Background: a crane's outrigger beam is a box, 140 mm wide, 260 mm high and 6 mm thick, with corners of 12 mm radius inside. It is 1,850 mm long and open at both ends until its end plates go on. When the leg pushes on the ground, the beam's roof is forced up against an 80 × 80 mm block at the mouth of its housing.

Design what keeps the roof from caving in there.
- Two working positions a beam: 712 and 1,322 mm from the leg's end.
- Leg force 161 kN, 1,425 mm outside the contact; the beam's tail bears 536 mm inside it.
- It must go in from an open end of the beam.
- Two beams a crane, so 1,600 a year.

By levers, the block presses with 161 × (1,425 + 536) / 536 = 589 kN. The roof is only 6 mm thick, so the force has to get into the side walls directly. A plate across the inside does that.

It is 8 mm wear steel of 450 HB, cut by laser, 127 mm wide and 160 mm high. That leaves 0.5 mm on each side for sliding it in. The upper corners have an 18 mm radius and so clear the box's 12 mm one. The flat top is 91 mm long, and the 6 mm roof spreads the block's 80 mm to about that. If it took everything, it would bear 589 kN / (91 × 8) = 809 MPa, under the 960 I size this steel to, and the side walls take a share. Each side has 142 mm of straight edge to weld, with a shear of 259 MPa in the plate.

The welder needs a long torch, since the nearest open end is 520 mm or more away.

CAD program (OpenSCAD, mm):

```openscad
/*
Bulkhead. x points toward the leg; x = 0 is the face away from it, 720 or 1,330 mm from the leg's end, and z = 0 is the middle of the beam's height.
*/

$fn = 96;

BASE_T = 8;
BEAM_W = 140;
BEAM_H = 260;
BEAM_T = 6;
BEAM_R = 18;
BULKHEAD_H = 160;

y = BEAM_W / 2 - BEAM_T - 0.5;
z = BEAM_H / 2 - BEAM_T;

module profile() {
    hull() {
        translate([-y, z - BULKHEAD_H])
            square([2 * y, BULKHEAD_H / 2]);
        for (side = [-1, 1])
            translate([side * (y - BEAM_R), z - BEAM_R])
                circle(r = BEAM_R);
    }
}

rotate([90, 0, 90])
    linear_extrude(height = BASE_T)
        profile();
```
